A clamp band holds two ring flanges together through separate shoes. Please design the shoe; we need thirty a year.

All sizes are from the rings' axis and the plane where they meet:
- Each flange is 2.5 mm thick at its rim, radius 105. It thickens inward at 15 degrees as far as the ring's wall, radius 101.5.
- The band's inside is at radius 111, and it is 14.4 mm high.
- Shoes follow each other every 22.5 degrees.
- A plate lies 9 mm below the plane, and a deck 9 mm above.

Band tension reaches 1,300 N, which presses each shoe inward with 2 x 1,300 x sin 11.25° = 510 N. After six years in vacuum the band swings open. The shoe must then leave the flanges by itself and stay with the band.

Only the sloping flanks may carry load. The vee has the flanges' 15 degrees; its root lies at radius 105.6, 0.6 mm clear of the rims, and its lips end at 102.5, 1 mm short of the rings' wall.

Each flank takes 510/(2 sin 15°) = 985 N on about 94 mm², or 10 MPa. The lips are 4.9 mm thick at the root, so bending is low as well.

A ring turned in 7075-T6 gives the vee and the curved back in one set-up, and is then cut into 20-degree pieces. At a pitch of 22.5 degrees they never touch. The height equals the band's, 14.4 mm.

A 2 mm hole parallel to the axis, midway between root and back, takes a pin. A clip round the band hangs on it and brings the shoe along. Hard anodising and a dry film keep the flanks from sticking.

The part in CadQuery (millimetres):

```python
"""Shoe."""

import math
import cadquery as cq

RING_TIP = 105
WEDGE_TIP = 2.5
WEDGE_ANGLE = 15
BAND_IN = 111
BAND_H = 14.4
SHOE_TIP, SHOE_ROOT, SHOE_SPAN = 102.5, 105.6, 20
SHOE_PIN_R, SHOE_PIN = (SHOE_ROOT + BAND_IN) / 2, 2


def tan(angle):
    return math.tan(math.radians(angle))


def wedge(r):
    """Thickness of a ring's flange at radius r."""
    return WEDGE_TIP + (RING_TIP - r) * tan(WEDGE_ANGLE)


SHOE_VEE = [(SHOE_TIP, wedge(SHOE_TIP)), (SHOE_ROOT, wedge(SHOE_ROOT)), (SHOE_ROOT, -wedge(SHOE_ROOT)), (SHOE_TIP, -wedge(SHOE_TIP))]


def shoe_segment():
    """A segment of a ring with a vee that takes both wedge flanges; it lies about +x."""
    return (
        cq.Workplane("XZ")
        .polyline([(SHOE_TIP, -BAND_H / 2), (BAND_IN, -BAND_H / 2), (BAND_IN, BAND_H / 2), (SHOE_TIP, BAND_H / 2), *SHOE_VEE])
        .close()
        .revolve(SHOE_SPAN, (0, 0, 0), (0, 1, 0))
        .rotate((0, 0, 0), (0, 0, 1), -SHOE_SPAN / 2)
    )


result = (
    shoe_segment()
    .copyWorkplane(cq.Workplane("XY", origin=(0, 0, BAND_H / 2)))
    .pushPoints([(SHOE_PIN_R, 0)])
    .hole(SHOE_PIN, BAND_H)
)
```
